- The turning, wearing part of a spring brake: at least 3.3 N m, with 235 N of spring force.
- It is squeezed between two flat steel faces, 7 mm apart when new. The brake can be reset for 2 mm of total wear.
- It slides on a steel hexagon hub, 24 mm across flats, corners turned to 26.5 mm, at up to 2,800 rpm.
- Screw heads round it leave a free circle of 60 mm.
- The steel faces have holes of 32 and 28.5 mm at their middle.
- Dry, with some dust; 3,000 a year.

Both faces rub, so torque is twice friction times force times mean radius. I use most of the free circle: 58 mm outside and 40 mm inside give a mean radius of 24.5 mm. With a friction of 0.35 that makes 2 × 0.35 × 235 × 0.0245 = 4.0 N m.

A steel carrier with bonded linings would mean three parts and a glue joint. Here the whole disc is pressed from a weighed charge of bakelite friction compound. The linings stand 1 mm proud of a 5 mm web on each side, which is exactly the 2 mm of wear the brake can follow.

The mould parts at mid-thickness, so the rim tapers 2° both ways. Pressing can't hold the thickness, so both linings are faced to 7 mm. The hexagon hole is 24.3 mm across flats for free sliding, and 1 mm radii keep its corners from cracking.

CAD program (CadQuery, mm):

```python
"""Brake disc."""

from math import cos, radians, sin, tan
import cadquery as cq

CORE_DRAFT = 2
DISC_D, DISC_T, LINING_BORE, DISC_WEB = 58, 7, 40, 5
HUB_AF = 24
HUB_PLAY = 0.3


def lean(height, angle):
    return height * tan(radians(angle))


def half_section(points):
    """Half a section through (radius, z) points, to revolve about z."""
    return cq.Workplane("XZ").polyline(points).close()


def disc_bore():
    corner = (HUB_AF + HUB_PLAY) / 2 / cos(radians(30))
    points = [(corner * cos(radians(a)), corner * sin(radians(a))) for a in range(0, 360, 60)]
    return cq.Workplane("XY").polyline(points).close().extrude(DISC_T).edges("|Z").fillet(1)


stock = 0.0

step, r, lining = (DISC_T - DISC_WEB) / 2, DISC_D / 2, LINING_BORE / 2
half = [(0, step), (lining - step, step), (lining + stock, -stock), (r - lean(DISC_T / 2 + stock, CORE_DRAFT), -stock)]
piece = (
    half_section([*half, (r, DISC_T / 2), *[(x, DISC_T - z) for x, z in reversed(half)]])
    .revolve(360, (0, 0, 0), (0, 1, 0))
    .cut(disc_bore())
)

result = piece
```
